- Job: close either open end of a robot's outer arm, and carry the arm's outline on to a finished end.
- Datum: middle of the arm's end face, y across, z up.
- Arm outline: 68 high, with bulged flanks. Half-widths are 45.5 at the top, 49.5 in the middle and 44.5 at the bottom; corner radius 3.
- A groove 1.6 wide and 1.4 deep runs along each flank from z -12 to -13.6. Below it the outline is set back 0.6. Both must run on over the cap.
- M3 threads, 8 deep, at (±35, 27.5) and (±33, -27.5).
- No load but handling; dry indoor air up to 40 °C; visible to the customer.
- Two per robot, 2,400 a year.

At 2,400 a year a mould pays, and since both ends share one outline and screw pattern, one cavity shape serves both. The cap is moulded in ABS and painted.

It is 20 mm deep and closed by a sphere of 140 mm radius, which drops about 9 mm toward the flanks. Groove and step run in the direction of draw, so they need no slides. Flanks, top and bottom have 1° of draft. So has each of the groove's two side faces, which without it would drag in the mould and scuff; the groove therefore opens from 1.6 mm at the arm to about 2.3 mm at the crown.

The wall is 2.5 mm below the groove and 3.1 mm above it, save for the flat top, which is 2.5 mm too. Behind the groove it thins to 1.7 mm, which is enough for a part that carries nothing.

Four 9.4 mm bosses stand on the arm's end. Their screw seats lie 9 mm up, so an M3 x 16 screw reaches 7 mm into the 8 mm thread, and its head sits in a counterbore about 3.7 mm deep at its centre.

The part in CadQuery (millimetres):

```python
"""Outer cap. Its origin is the middle of the arm's end face, with x across, y up and z out from the arm."""

import math
import cadquery as cq

CLEAR = {3: 3.4, 4: 4.5, 5: 5.5, 6: 6.6, 10: 11}
COUNTERBORE = {3: 6.2, 4: 8, 5: 9.5, 6: 11}


class OUTER_ARM:
    low, high, step = 283, 351, 305
    top_half, belly_half, foot_half = 45.5, 49.5, 44.5
    dome = 140
    cap_spots = [(-35, 27.5), (35, 27.5), (-33, -27.5), (33, -27.5)]


ARM_STEP, ARM_GROOVE, ARM_CORNER = 0.6, (1.6, 1.4), 3
DRAFT = 1.0


class END_CAP:
    depth, wall, edge, seat, boss = 20, 2.5, 2.5, 9, 9.4


def drafted(depth):
    return depth * math.tan(math.radians(DRAFT))


def barrel(arm, narrower=0.0, inset=0.0):
    """An arm's outline about its middle, without the step."""
    high, less = (arm.high - arm.low) / 2 - inset, narrower + inset
    top, belly, foot = arm.top_half - less, arm.belly_half - less, arm.foot_half - less
    return (
        cq.Sketch()
        .arc((foot, -high), (belly, 0), (top, high))
        .segment((top, high), (-top, high))
        .arc((-top, high), (-belly, 0), (-foot, -high))
        .segment((-foot, -high), (foot, -high))
        .assemble()
        .vertices()
        .fillet(ARM_CORNER)
        .reset()
    )


def middle(arm):
    return (arm.low + arm.high) / 2


def bands(arm):
    """An arm's flank from the top: the upper band, the groove and the lower band, each as (set back, from, to) about the middle."""
    step, end = arm.step - middle(arm), arm.high - arm.low
    return [(0, step, end), (ARM_GROOVE[1], step - ARM_GROOVE[0], step), (ARM_STEP, -end, step - ARM_GROOVE[0])]


def screw_pins(spots, seat, top):
    """Counterbored M3 holes along z, with draft."""
    hole, head = CLEAR[3] / 2, COUNTERBORE[3] / 2
    pin = (
        cq.Workplane("XZ")
        .polyline([(0, 0), (hole, 0), (hole + drafted(seat), seat),
                   (head, seat), (head + drafted(top - seat), top), (0, top)])
        .close()
        .revolve()
        .val()
    )
    return cq.Workplane().pushPoints(spots).eachpoint(lambda loc: pin.moved(loc))


def dome(arm, narrower, inset, edge):
    """The arm's outline, drawn out with draft and closed by a sphere."""
    depth = END_CAP.depth - narrower - inset
    far = barrel(arm, narrower, inset + drafted(depth + 1))
    return (
        cq.Workplane()
        .placeSketch(barrel(arm, narrower, inset), far.moved(cq.Location((0, 0, depth + 1))))
        .loft(ruled=True)
        .intersect(cq.Workplane("YZ", origin=(0, 0, depth - arm.dome)).sphere(arm.dome))
        .faces("%SPHERE")
        .edges()
        .fillet(edge)
    )


def band(arm, narrower, low, high):
    """One band of the cap's skin, between two leaning planes."""
    lean = drafted(1) if narrower == ARM_GROOVE[1] else -drafted(1)  # the groove widens away from the arm, so that its sides have draft too
    bottom, top = -1, END_CAP.depth + 1
    slab = (
        cq.Workplane("YZ")
        .polyline([(low - lean * bottom, bottom), (high + lean * bottom, bottom),
                   (high + lean * top, top), (low - lean * top, top)])
        .close()
        .extrude(2 * arm.belly_half, both=True)
    )
    return dome(arm, narrower, 0, END_CAP.edge).intersect(slab)


def end_cap_shape(arm):
    upper, groove, lower = [band(arm, *sizes) for sizes in bands(arm)]
    skin = upper.union(groove).union(lower)

    boss = cq.Solid.makeCone(END_CAP.boss / 2, END_CAP.boss / 2 + drafted(END_CAP.depth), END_CAP.depth)
    bosses = cq.Workplane().pushPoints(arm.cap_spots).eachpoint(lambda loc: boss.moved(loc))
    room = dome(arm, ARM_STEP, END_CAP.wall, 1).cut(bosses)

    return skin, room, screw_pins(arm.cap_spots, END_CAP.seat, END_CAP.depth)


skin, room, holes = end_cap_shape(OUTER_ARM)

cover = skin.cut(room).cut(holes)

result = cover
```
